Design the arm that presses a loose knife die down in a cutting press. A column carries it, and the operator swings it aside between cuts. Heights count from its flat underside, distances from the column's axis.

- Column: 110 f7, with a downward shoulder of 120 mm, its edge chamfered 0.5 mm, at a height of 151. The arm must not slip or turn on it.
- Dies up to 220 x 300 mm, centred 335 mm in front.
- Load: 59 kN upward at the die's centre, up to 2,000 times a day.
- A hand peg with an M14 thread stands 474 mm in front; its nut seats at a height of 84.
- The frame's neck begins 136 mm behind the axis; the hub with its fastenings must swing past it.
- Near the column nothing may rise above 160 mm.
- The operator's fingers hold the die at the underside's edge.
- 200 a year.

The die bends the arm upward, so its underside is in tension. Grey iron is weak there, and that is where I put most of the metal: a face plate 260 mm wide, 38 thick at its sides and 28 under the hollow body, whose walls are about 14 mm. A top opening of 104 x 254 mm lets the core out. Two gussets a side stiffen the plate's overhang. It is cast face down in GJL-300.

The column's shoulder sits on a machined seat at 151 mm and takes the 59 kN, at about 37 MPa on average. The hub takes the bending moment and has to grip: it is slit 4 mm wide at the back and closed by two M20 bolts, at heights of 26 and 126. Between the lugs it is waisted to a round, and the lugs' corners stay within 125 mm of the axis and the bolt heads within 130, so they pass the neck.

A boss takes the peg. The 2 mm bevel round the face spares the fingers a sharp edge.

CAD program (CadQuery, mm):

```python
"""Swing arm."""

import math
import cadquery as cq

DRAFT = 1  # of the sand castings
SLOPE = math.tan(math.radians(DRAFT))
PITCH = {4: 0.7, 5: 0.8, 6: 1, 8: 1.25, 10: 1.5, 12: 1.75, 14: 2, 16: 2, 20: 2.5, 44: 7, 84: 2, 13.16: 1.337}
CLEARANCE = {4: 4.5, 5: 5.5, 6: 6.6, 8: 9, 16: 17.5, 20: 22}
EDGE_R = 10
SMALL_BLEND_R = 6
COLUMN_FOOT_D = 110
ARM_PLATE_T = 38
ARM_PLATE_X = 130
ARM_X = 87
ARM_REACH = 500
ARM_LUG_X, ARM_LUG_Y, ARM_HUB_R, ARM_WAIST, ARM_WAIST_R = 58, 108, 88, (52, 100), 16  # between its two lugs the hub is round
ARM_SLIT, ARM_HUB_H, ARM_HUB_SPOT_D = 4, 151, 124
ARM_BOLT_M = 20
ARM_BOLT_X = -77
ARM_BOLT_Y = 73
ARM_BOLT_ZS = (26, 126)
ARM_SPOT_D = 44
ARM_THREAD_X, ARM_THREAD_L = ARM_SLIT / 2, 44
ARM_FORE, ARM_PAD_X = [(ARM_PLATE_X, -ARM_REACH, 10), (ARM_PLATE_X, -125, 60)], ARM_BOLT_X - 4
ARM_BOLT_PAD = [(ARM_PAD_X, ARM_LUG_Y, 28), (ARM_PAD_X, 42, 30), (-ARM_X - 1, 22, 8)]  # the left lugs stand out, so that no deep spot face notches the hub
ARM_PLAN = [*ARM_FORE, (ARM_X + 1, 38, 8), (ARM_LUG_X, ARM_LUG_Y, 20), *ARM_BOLT_PAD, *[(-x, y, r) for x, y, r in reversed(ARM_FORE)]]
ARM_SIDE = [(-ARM_REACH, 0), (ARM_LUG_Y + 10, 0), (ARM_LUG_Y + 10, 157), (-250, 150, 900), (-431, 110, 170), (1 - ARM_REACH, 49, 16)]
ARM_WALL, ARM_FLOOR = 14, 28
ARM_ROOM = [(-450, ARM_FLOOR, 8), (-88, ARM_FLOOR, 10), (-88, 137, 10), (-250, 134, 700), (-400, 101, 100), (-450, 70, 8)]
ARM_HOLE_W, ARM_HOLE_Y0, ARM_HOLE_Y1, ARM_HOLE_Z = 104, -444, -190, 66
GUSSET_YS, GUSSET_T, GUSSET_H, GUSSET_R = (-388, -260), 16, 46, 4
ARM_EDGE_R, ARM_COVE_R, ARM_H = 7, 24, ARM_SIDE[2][1]
ARM_BEVEL = 2  # round the face, where the hand lays the die
PEG_Y = -474
PEG_SEAT = 84
PEG_D = 14
PEG_IN = 20
PEG_BOSS_D = 28
PEG_SPOT_D = 30
PEG_BOSS_ZS = (45, 100)
X = cq.Vector(1, 0, 0)
Z = cq.Vector(0, 0, 1)


def outline(corners):
    """A sketch through the corners, rounded where a corner says so."""
    points = [c[:2] for c in corners]
    sketch = cq.Sketch().polygon([*points, points[0]])
    for u, v, r in (c for c in corners if len(c) == 3):
        sketch = sketch.reset().vertices(cq.selectors.NearestToPointSelector((u, v, 0))).fillet(r).reset()
    return sketch


def both_sides(half):
    return [*half, *[(-c[0], *c[1:]) for c in reversed(half)]]


def front(y):
    """The plane of a front view (x, z) at y; a negative amount extrudes rearward."""
    return cq.Plane.named("XZ", (0, y, 0))


def slab(plane, corners, amount, both=False):
    """An extruded outline."""
    part = cq.Workplane(plane).placeSketch(outline(corners)).extrude(amount)
    if both:
        part = slab(plane, corners, -amount).union(part)
    return part


def rod(at, way, d, length):
    return cq.Solid.makeCylinder(d / 2, length, cq.Vector(*at), way)


def tapped(at, way, d, depth):
    """A blind thread, drilled three pitches deeper."""
    return rod(at, way, d, depth).fuse(rod(at, way, round(d - PITCH[d], 1), depth + 3 * PITCH[d]))


def flank_edges(part):
    """The edges at which the faces that run across the machine meet its flanks."""

    def crosses(shape):
        xs = [v.X for v in shape.Vertices()]
        return min(xs) < 0.1 < max(xs)

    return [e for f in part.faces().vals() if crosses(f) for e in f.Edges() if not crosses(e) and abs(e.Center().x) > 1]


def blend(body, boss, r):
    """The body joined to a boss, with a fillet along the seam between their skins."""
    skins = [body.val().Shells()[0], boss.val().Shells()[0]]

    def on_seam(edge):
        middle = cq.Vertex.makeVertex(*edge.positionAt(0.5).toTuple())
        return all(skin.distance(middle) < 0.01 for skin in skins)

    return body.union(boss).edges().filter(on_seam).fillet(r)


def arm_outside():
    """The arm's outer form, solid: the side view cut to the front view, then to the plan."""
    wide = ARM_PLATE_X + EDGE_R
    half = [(wide, 0), (wide, ARM_PLATE_T), (ARM_X + 1, ARM_PLATE_T, ARM_COVE_R), (ARM_X + 1 - ARM_H * SLOPE, ARM_PLATE_T + ARM_H)]
    arm = slab("YZ", ARM_SIDE, wide - EDGE_R / 2, both=True)
    arm = arm.intersect(slab("XZ", both_sides(half), ARM_REACH + EDGE_R, both=True))
    edges = [e for e in flank_edges(arm) if e.Center().z > ARM_PLATE_T - 1 and e.Center().y < ARM_LUG_Y]
    arm = arm.newObject(edges).fillet(ARM_EDGE_R)
    for y in GUSSET_YS:
        arm = blend(arm, arm_gussets(y), GUSSET_R)
    arm = blend(arm, peg_boss(), SMALL_BLEND_R)
    return arm.intersect(arm_plan())


def arm_plan():
    """The plan, drawn upward from the bevel round the arm's face."""
    return (
        cq.Workplane("XY")
        .placeSketch(outline(ARM_PLAN))
        .extrude(ARM_H + 1, taper=DRAFT)
        .faces("<Z")
        .edges()
        .chamfer(ARM_BEVEL)
    )


def peg_boss():
    low, high = PEG_BOSS_ZS
    cone = cq.Solid.makeCone(PEG_BOSS_D / 2, PEG_BOSS_D / 2 - 2, high - low)
    return cq.Workplane(obj=cone).rotate((0, 0, 0), (0, 0, 1), 90).translate((0, PEG_Y, low))


def arm_gussets(y):
    """A pair of gussets in one piece, GUSSET_T thick at the plate and drafted upward."""
    lean = math.tan(math.radians(2 * DRAFT))
    low, high = -10, GUSSET_H + 10
    side = [
        (y + low * lean, ARM_PLATE_T + low),
        (y + GUSSET_T - low * lean, ARM_PLATE_T + low),
        (y + GUSSET_T - high * lean, ARM_PLATE_T + high),
        (y + high * lean, ARM_PLATE_T + high),
    ]
    half = [(ARM_PLATE_X - 2, ARM_PLATE_T - 4), (ARM_X - 6, ARM_PLATE_T + GUSSET_H)]
    return (
        slab(front(y - GUSSET_T), both_sides(half), -3 * GUSSET_T)
        .intersect(slab("YZ", side, ARM_PLATE_X, both=True))
        .edges()
        .filter(lambda e: abs(e.tangentAt(0.5).z) > 0.5)
        .fillet(GUSSET_R)
    )


def arm_window():
    return both_sides([(ARM_HOLE_W / 2, ARM_HOLE_Y0, 22), (ARM_HOLE_W / 2, ARM_HOLE_Y1, 22)])


def arm_room():
    room = slab("YZ", ARM_ROOM, ARM_X - ARM_WALL, both=True).faces("|X").edges().fillet(6)
    return room.union(slab(cq.Plane.named("XY", (0, 0, ARM_HOLE_Z)), arm_window(), ARM_H - ARM_HOLE_Z))


def arm_waist():
    """The hollow behind the hub, between its lugs."""
    corners = [(ARM_PLATE_X, ARM_WAIST[0]), (ARM_PLATE_X, ARM_WAIST[1]), *[(ARM_HUB_R, z, ARM_WAIST_R) for z in reversed(ARM_WAIST)]]
    return cq.Workplane("XZ").placeSketch(outline(corners)).revolve(180, (0, 0, 0), (0, 1, 0))


arm = (
    arm_outside()
    .cut(arm_room())
    .cut(arm_waist())
    .cut(rod((0, PEG_Y, PEG_SEAT), Z, PEG_SPOT_D, ARM_H))  # spot face
    .cut(tapped((0, PEG_Y, PEG_SEAT), -Z, PEG_D, PEG_IN + 4))
    .cut(rod((0, 0, 0), Z, COLUMN_FOOT_D, ARM_H))  # H7
    .cut(rod((0, 0, ARM_HUB_H), Z, ARM_HUB_SPOT_D, ARM_H))  # the seat of the column's shoulder
    .cut(cq.Workplane("XY").box(ARM_SLIT, ARM_LUG_Y + 1, ARM_H, centered=(True, False, False)))
)
for z in ARM_BOLT_ZS:
    arm = (
        arm.cut(rod((ARM_BOLT_X, ARM_BOLT_Y, z), -X, ARM_SPOT_D, ARM_X))  # spot face
        .cut(rod((ARM_THREAD_X, ARM_BOLT_Y, z), -X, CLEARANCE[ARM_BOLT_M], ARM_X))
        .cut(tapped((ARM_THREAD_X, ARM_BOLT_Y, z), X, ARM_BOLT_M, ARM_THREAD_L))
    )

result = arm
```
